Small double-acting piston for a gripper's air cylinder, 6 bar on either side, dry laboratory air, 60 a year.

Set z = 0 at the top of the gland that closes the cylinder's lower end, and consider the piston at its lowest, resting on that gland. The bore is Ø25 and its head is at z = 25.5. The piston travels 7.84 up from there. Air for the lower side enters through a Ø2.5 hole in the bore's wall, centred at z = 2, and it must flow even with the piston right down. The upper side is fed through the middle of the head.

A rod comes up through the gland: a Ø8 shoulder, then a 9.5 long stud with an M6 thread on its last 7.5. No air may pass along the stud. The seal is a standard 21 x 2 O-ring.

With 25.5 mm of cylinder and 7.84 mm of travel, the piston may be 17.6 mm long at most. It is 16.4, so it stops 1.3 mm short of the head.

The body is Ø24.9 and 12 mm long, with the O-ring's groove at mid-length. A groove floor of Ø21.6 squeezes the 2 mm cord by 15%.

Below the body a Ø14 nose, 4.4 mm long, lands on the gland. It holds the body above the air hole, which ends at z = 3.25, and leaves a ring of space round itself. Without it the body would cover the hole, and air could only creep in through the 0.05 mm of play round it.

The rod's thread is blind: the drilling stops 2.4 mm under the crown, so air has no way past the seal by the stud. The piston is turned, grooved and tapped in one chucking from 6061, which keeps groove and thread on one axis. The sliding face is left as turned; its wear in the anodised bore is to be tested.

The part in CadQuery (millimetres):

```python
"""Piston. Here z counts up from the wrist's axis, not from the gland: the gland's top lies at z = -131,
and the piston is drawn 2.6 above it, with the end of its nose at z = -128.4."""

import cadquery as cq

PITCH = {3: 0.5, 4: 0.7, 5: 0.8, 6: 1}  # ISO 261 coarse


def tapped(z, m, depth):
    """A blind tapped hole that goes up from z, with the tap drill three pitches deeper than the thread."""
    pitch = PITCH[m]
    start = cq.Workplane("XY", origin=(0, 0, z))
    drilled = start.circle((m - pitch) / 2).extrude(depth + 3 * pitch)
    return drilled.union(start.circle(m / 2).extrude(depth))


CYLINDER_D = 25
PISTON_TOP = -112
PISTON_L = 12
GLAND_TOP = -131
OPEN_STROKE = 2.6
PISTON_END = GLAND_TOP + OPEN_STROKE
STUD_END = PISTON_END + 9.5  # the rod's thread is blind in the piston, so no air passes the seal by it
PISTON_RING_Z = PISTON_TOP - PISTON_L / 2


def o_ring_groove(d, z):
    """Squeezes a 21 x 2 ring by 15% in a 25 bore."""
    return cq.Workplane("XY", origin=(0, 0, z - 1.35)).circle(d / 2 + 1).circle(21.6 / 2).extrude(2 * 1.35)


nose = (
    cq.Workplane("XY", origin=(0, 0, PISTON_END))
    .circle(14 / 2)
    .extrude(PISTON_TOP - PISTON_L - PISTON_END)
    .faces("<Z").edges().chamfer(0.3)
)

result = (
    cq.Workplane("XY", origin=(0, 0, PISTON_TOP - PISTON_L))
    .circle((CYLINDER_D - 0.1) / 2)
    .extrude(PISTON_L)
    .faces("<Z").edges().chamfer(0.4)
    .faces(">Z").edges().chamfer(0.5)
    .cut(o_ring_groove(CYLINDER_D - 0.1, PISTON_RING_Z))
    .union(nose)
    .cut(tapped(PISTON_END, 6, STUD_END - PISTON_END + 1.5))
)
```
